A small ball bearing, 4 x 13 x 5 mm, serves as a roller under the foot of a wafer cassette and has to run 8.5 mm away from the end of a 9 mm boss. This part fills that gap; one M4 screw passes through bearing and spacer into a thread in the boss and clamps all three. The bearing's inner ring is 6.9 mm across at its face, and the shield beside it must turn freely. The cassette and a hand can press on the roller with 72 N, 11 mm out from the boss. It works in vacuum, where no plating may flake. Each product has two, so 300 are made a year.

The clamped stack has to act as one stiff pin, so I want full contact at the boss and contact with the inner ring alone at the bearing. The spacer is therefore 9 mm in diameter, like the boss, and steps down to 6.5 mm for its last 1 mm. That fits inside the ring's 6.9 mm and holds the shield 1 mm clear.

The moment at the boss is 72 N × 11 mm = 0.8 N m. The wide foot takes it as pressure while the screw stays tight; a 6.5 mm sleeve all the way would give the joint a narrower foot and let it open sooner.

303 stainless turns easily and needs no coating. The bore is 4.2 mm, close on the screw, so the spacer sits nearly central. Turning, drilling and parting off finish it, with 0.2 mm chamfers at the ends.

The model, in FreeCAD:

```python
"""Spacer."""

import FreeCAD as App
import Part
from FreeCAD import Vector

SILL_D = 9
SPACER_L = 8.5


def turned(steps, bore=0, edge=0.4):
    """Revolves steps (diameter, length) up from z = 0 and chamfers both ends."""
    corners, z = [], 0
    for d, length in steps:
        corners += [(d / 2, z), (d / 2, z + length)]
        z += length
    bottom, top = corners[0][0], corners[-1][0]
    corners = (
        [(bore / 2, 0), (bottom - edge, 0), (bottom, edge)]
        + corners[1:-1]
        + [(top, z - edge), (top - edge, z), (bore / 2, z)]
    )
    points = [Vector(x, 0, z) for x, z in corners]
    section = Part.Face(Part.makePolygon(points + points[:1]))
    return section.revolve(Vector(0, 0, 0), Vector(0, 0, 1), 360)


spacer = turned([(SILL_D, SPACER_L - 1), (6.5, 1)], bore=4.2, edge=0.2)

result = spacer
Part.show(result)
```
